This stub shaft turns the brush roller of an outdoor sweeper from one end. Measure from the inner face of its bearing, outward positive.

- Bearing: 6204, 20 × 14 mm, from 0 to 14. Beyond it the housing narrows to a 24 mm bore as far as 22.
- Pulley: 15 mm bore, 28 mm long, from 25 to 53, with a 5 × 5 × 20 mm key.
- Roller: its end face is at −3. A slot in it, 26.3 mm wide and 32 mm deep, is open to one side; its floor lies 18 mm from the axis. An M6 × 30 screw comes through that floor at −20, with its head seated 32 mm from the axis.

The roller must drop out sideways once that screw is removed, with the shaft left in place. Torque is 7.3 N m, 15 at peak, at 500 rpm. The belt then pulls about 470 N at 43. We build 200 a year.

The roller leaves sideways, so the shaft drives it with a flatted dog and not a round socket. The dog is 36 mm across, with flats 26 mm apart: 0.3 mm of play in the slot. It is 28 mm long, from −34 to −6. An M6 thread across it takes the roller's screw, with 16 mm engaged.

A 25 mm neck forms the bearing's shoulder. The seat is 20 k6. Next comes 19 mm diameter, which clears the 24 mm bore and ends in a shoulder for the pulley at 25. The pulley's seat is 15 mm, with a keyway 3 mm deep.

That seat is the thinnest section. Where its keyway starts, 470 N × 14 mm bends it with about 25 MPa and 15 N m twists it with about 25 MPa, some 50 MPa together before notch effects, which suits C45 without hardening.

All diameters are turned from bar. The flats and keyway are milled, and the steel is blackened, which hardly changes the fits.

CAD program (build123d, mm):

```python
"""Drive spindle."""

import math
from build123d import *

ARM_X = 246
PULLEY_X = 253
PULLEY_L = 28
HOUSING_L = 18
BEARING_W = 14
DOG_D = 36
DOG_FLATS = 26
DOG_L = 28
DOG_NECK = 6
KEYED_D = 15
KEY_W = 5
KEY_L = 20
KEY_DEPTH = 3
CUT = Mode.SUBTRACT
SIDES = (1, -1)
PLANES = {"x": Plane.YZ, "y": Plane.XZ, "z": Plane.XY}


def across(axis, at):
    """The sketch plane square to an axis; its coordinates are the two other axes in their order."""
    return PLANES[axis].offset(-at if axis == "y" else at)


def outline(*corners):
    """A sketch through corners (u, v) or (u, v, radius)."""
    with BuildSketch() as shape:
        points = [c[:2] for c in corners]
        turning = sum(a[0] * b[1] - a[1] * b[0] for a, b in zip(points, points[1:] + points[:1]))
        Polygon(*(points if turning > 0 else points[::-1]), align=None)
        for c in corners:
            if len(c) > 2:
                fillet(shape.vertices().sort_by_distance((c[0], c[1], 0))[0], c[2])
    return shape.sketch


def window(u0, u1, v0, v1, r=0):
    return outline(*[(u, v, r) if r else (u, v) for u, v in ((u0, v0), (u1, v0), (u1, v1), (u0, v1))])


def pad(sketch, axis, a, b, mode=Mode.ADD, draft=0):
    """Extrudes a sketch from a to b along an axis; with draft it narrows toward b."""
    return extrude(across(axis, a) * sketch, abs(b - a), dir=[math.copysign(axis == k, b - a) for k in "xyz"], taper=draft, mode=mode)


def block(x0, x1, y0, y1, z0, z1, mode=Mode.ADD, r=0):
    return pad(window(x0, x1, y0, y1, r), "z", z0, z1, mode)


def rods(d, axis, a, b, spots=((0, 0),), mode=Mode.ADD):
    with BuildSketch() as circles:
        with Locations(*spots):
            Circle(d / 2)
    return pad(circles.sketch, axis, a, b, mode)


def holes(d, axis, a, b, spots=((0, 0),)):
    return rods(d, axis, a, b, spots, CUT)


def turned(*corners, mode=Mode.ADD):
    """Revolves corners (r, z) about z."""
    return revolve(Plane.XZ * outline(*corners), Axis.Z, mode=mode)


def oval(w, h):
    with BuildSketch() as shape:
        SlotOverall(w, h)
    return shape.sketch


BEARING_X = ARM_X - HOUSING_L
DOG_Z = -DOG_NECK - DOG_L / 2
SPINDLE_ROOT = [(DOG_D / 2 - 1, -DOG_NECK - DOG_L), (DOG_D / 2, 1 - DOG_NECK - DOG_L), (DOG_D / 2, -DOG_NECK), (12.5, -DOG_NECK), (12.5, 0), (10.005, 0)]  # seat 20 k6
PULLEY_SEAT = PULLEY_X - BEARING_X
DRIVE_SPINDLE = SPINDLE_ROOT + [(10.005, BEARING_W), (9.5, BEARING_W + 1), (9.5, PULLEY_SEAT), (7.49, PULLEY_SEAT), (7.49, PULLEY_SEAT + PULLEY_L - 0.5), (7, PULLEY_SEAT + PULLEY_L)]


def spindle(profile):
    """A stub whose flatted dog sits in a slot in the roller's end; z = 0 is the bearing's shoulder."""
    with BuildPart() as stub:
        turned((0, profile[0][1]), *profile, (0, profile[-1][1]))
        for s in SIDES:
            block(-DOG_D, DOG_D, s * DOG_FLATS / 2, s * DOG_D, -DOG_NECK - DOG_L, -DOG_NECK, CUT)
        holes(6, "x", -DOG_D, DOG_D, [(0, DOG_Z)])
    return stub.part


with BuildPart() as stub:
    add(spindle(DRIVE_SPINDLE))
    pad(Pos(0, PULLEY_SEAT + PULLEY_L / 2) * Rot(0, 0, 90) * oval(KEY_L, KEY_W), "y", KEYED_D / 2 - KEY_DEPTH, KEYED_D, CUT)

result = stub.part
```
